This is the lower limb of a climbing robot's leg: two parallel links carry it, and it carries the foot. Datum: the first link's pivot, with u along the limb toward the foot.

- Second pivot: 25 mm from the first, 17° to one side of u. Left legs need it on the other side.
- Both pivots are posts with a 3.47 mm spigot, 2.8 mm long, drawn down by a screw and washer from the far side.
- Toe mechanism: stands on top, with a 2.3 mm peg, 2.5 mm long, at u = 14.5 and a 2.2 mm screw at u = 18.5.
- Foot: a soft sleeve encloses the limb from u = 32.5 onward. It grips the limb's round end, where its room is 6.3 mm wide and 2.8 mm high and stretches by 0.2 mm, and by two small pads the limb's faces at its mouth. Between them it stands off, and widens to 8.7 mm at the mouth, so that the foot can yaw by 6° about u = 43.
- A 3 mm metal spacer crosses the sleeve at u = 43. The foot tilts 8° to each side on it.
- Loads at u = 43: 2.1 N along the wall, 1 N square to it.
- 20 a year, half of them left-handed.

A flat plate with no top or bottom serves both hands: the left limb is the right one turned over. It also suits milling from resin plate, with both pivot holes reamed for their spigots.

The plate is 3 mm thick, so the 2.8 mm spigots end inside it and the washers clamp the plate itself. The sleeve wants the same thickness, 0.2 mm over its own room.

Round the first pivot the limb has a 14 mm eye. An ear carries the second pivot at u = 23.9, 7.3 mm to the side, and is filled in toward the foot. The body is 11 mm wide up to u = 30.5, then narrows to a 6.5 mm tongue for the sleeve. Under 1 N the tongue's root sees 1 × 12.5 / 9.75 = 1.3 MPa.

The spacer's hole is 3.5 mm. Tilting by 8° in a 3 mm plate needs 3 / cos 8° + 3 × tan 8° = 3.45 mm.

Inside corners have a 1.6 mm radius for the cutter.

The part in build123d (millimetres):

```python
"""Forelimb."""

import math
from collections import namedtuple
from functools import cache
from build123d import *

TAPPING_CLEAR = 2.5
Servo = namedtuple("Servo", "length width body boss offset lug_z lug_t lug_span holes spline teeth tip hub_d hub_h")
LARGE = Servo(29.8, 12.0, 26.5, 29.6, 7.5, 19.5, 2.0, 40.0, 35.0, 5.8, 24, 33.0, 8.0, 4.2)  # the servo that swings the leg, HS-81 size
PIVOT_PITCH = LARGE.offset + LARGE.holes / 2  # at their other ends, the two links turn about this servo's shaft and under its front lug
FORELIMB_T = 3.0
SPIGOT_BORE = 3.5
PASSIVE_EYE = 11.0
CUTTER_R = 1.6  # inside corners of milled pieces
HEADING = 17.0  # from u to the line of the pivots, which points straight ahead on the robot
EAR = (PIVOT_PITCH * math.cos(math.radians(HEADING)), PIVOT_PITCH * math.sin(math.radians(HEADING)))
FORELIMB_W, FORELIMB_EYE, NECK_END, TONGUE_W, ANKLE_U = 11.0, 14.0, 30.5, 6.5, 43.0
DECK_PEG_U = 14.5
DECK_SCREW_U = 18.5
ANKLE_HOLE = 3.5


def sin(degrees):
    return math.sin(math.radians(degrees))


def cos(degrees):
    return math.cos(math.radians(degrees))


def outline(points, mode=Mode.ADD):
    """The polygon through the points, facing up whichever way they run."""
    area = sum(a[0] * b[1] - b[0] * a[1] for a, b in zip(points, [*points[1:], points[0]]))
    return Polygon(*(points if area > 0 else points[::-1]), align=None, mode=mode)


def inside_corners(sketch):
    """The vertices of an outline that a round cutter can't reach."""
    face = sketch.faces()[0]
    share = lambda v: sum(face.is_inside((v.X + 0.05 * cos(a), v.Y + 0.05 * sin(a), 0)) for a in range(5, 360, 10))
    return [v for v in face.vertices() if share(v) > 19]


@cache
def make_forelimb():
    """Flat, so that the left one is the right one turned over."""
    with BuildPart() as part:
        with BuildSketch() as plan:
            Circle(FORELIMB_EYE / 2)
            Rectangle(NECK_END, FORELIMB_W, align=(Align.MIN, Align.CENTER))
            with Locations(EAR):
                Circle(PASSIVE_EYE / 2)
            with Locations((ANKLE_U / 2, 0)):
                SlotCenterToCenter(ANKLE_U, TONGUE_W)
            outline([(EAR[0], 0), (NECK_END, 0), (NECK_END, FORELIMB_W / 2), (EAR[0] + PASSIVE_EYE / 2, EAR[1]), EAR])
            fillet(inside_corners(plan.sketch_local), CUTTER_R)
        extrude(amount=FORELIMB_T / 2, both=True)
        with Locations((0, 0), EAR):
            Hole(SPIGOT_BORE / 2)
        with Locations((DECK_PEG_U, 0), (DECK_SCREW_U, 0)):
            Hole(TAPPING_CLEAR / 2)
        with Locations((ANKLE_U, 0)):
            Hole(ANKLE_HOLE / 2)
    return part.part


result = make_forelimb()
```
